With the power off, an operator must be able to raise a router's head by turning its vertical ball screw from below. Design the knob.

- The screw ends in an 8 mm stub with a flat 3.5 mm from its axis. It stands 10 mm out of the foot plate above.
- Turning takes 0.17 N m. The finger force should stay under 12 N.
- The knob must not touch the foot plate, and may reach at most 12 mm below it.
- A tilting platter on a travelling table sweeps a radius of 104 mm about a horizontal axis. With the platter under the spindle, this axis lies 102 mm in front of the screw and 81 mm below the foot plate. Keep at least 3 mm away from the platter there.
- Coolant and chips are about.
- 300 a year.

Grip wants a large knob and the swinging platter wants a small one. At 40 mm diameter 0.17 N m takes 8.5 N at the rim. The lower edge then lies about 108.5 from the tilt axis, so the platter passes 4.5 away. A 50 mm knob would leave less than 1 mm.

This holds only while the platter is under the spindle. With the table 6 mm further back, the platter strikes the knob as it tilts. For tilted work back there, the whole Z stage, with foot plate and knob, must first be bolted to the arm at its upper place, 39 higher. The knob's underside is then 109 above the tilt axis, and stays 5 clear of the sweep wherever the table stands.

Height is just as tight, so there is no neck: a plain disc 10 thick, set 1 mm under the foot plate, ends 11 below it. The stub fills 9 mm of its bore.

It is turned from 6061 bar, with 1 mm chamfers for the fingers. The 8 mm bore goes right through and has a lead-in at both ends, so either face can go up. One radial M4 thread at mid height takes a long set screw onto the stub's flat. 16 mm of screw ends half a millimetre inside the rim.

The model, in FreeCAD:

```python
"""Z knob."""

import FreeCAD as App
import Part
from FreeCAD import Vector

LEAD_IN = 0.5
STUB_D = 8
KNOB_D = 40
KNOB_T = 10
KNOB_SET = 5


def seat(d, depth):
    """A bore that fits, with its lead-in."""
    bore = Part.makeCylinder(d / 2, depth)
    h = 1 + LEAD_IN
    low = Part.makeCone(d / 2 + LEAD_IN, d / 2 - 1, h)
    high = Part.makeCone(d / 2 - 1, d / 2 + LEAD_IN, h, Vector(0, 0, depth - h))
    return [bore, low, high]


def turned(outline):
    """Revolves (radius, z) points about Z."""
    points = [Vector(r, 0, z) for r, z in outline]
    half = Part.Face(Part.makePolygon(points + points[:1]))
    return half.revolve(Vector(0, 0, 0), Vector(0, 0, 1), 360)


def z_knob_outline():
    rim = KNOB_D / 2
    return [(0, 0), (rim - 1, 0), (rim, 1), (rim, KNOB_T - 1), (rim - 1, KNOB_T), (0, KNOB_T)]


# It has no neck, and lies close under the foot plate so that the tilting platter clears it
knob = turned(z_knob_outline())
for tool in seat(STUB_D, KNOB_T):
    knob = knob.cut(tool)
knob = knob.cut(Part.makeCylinder(4 / 2, KNOB_D / 2, Vector(0, 0, KNOB_SET), Vector(0, 1, 0)))

result = knob.removeSplitter()
Part.show(result)
```
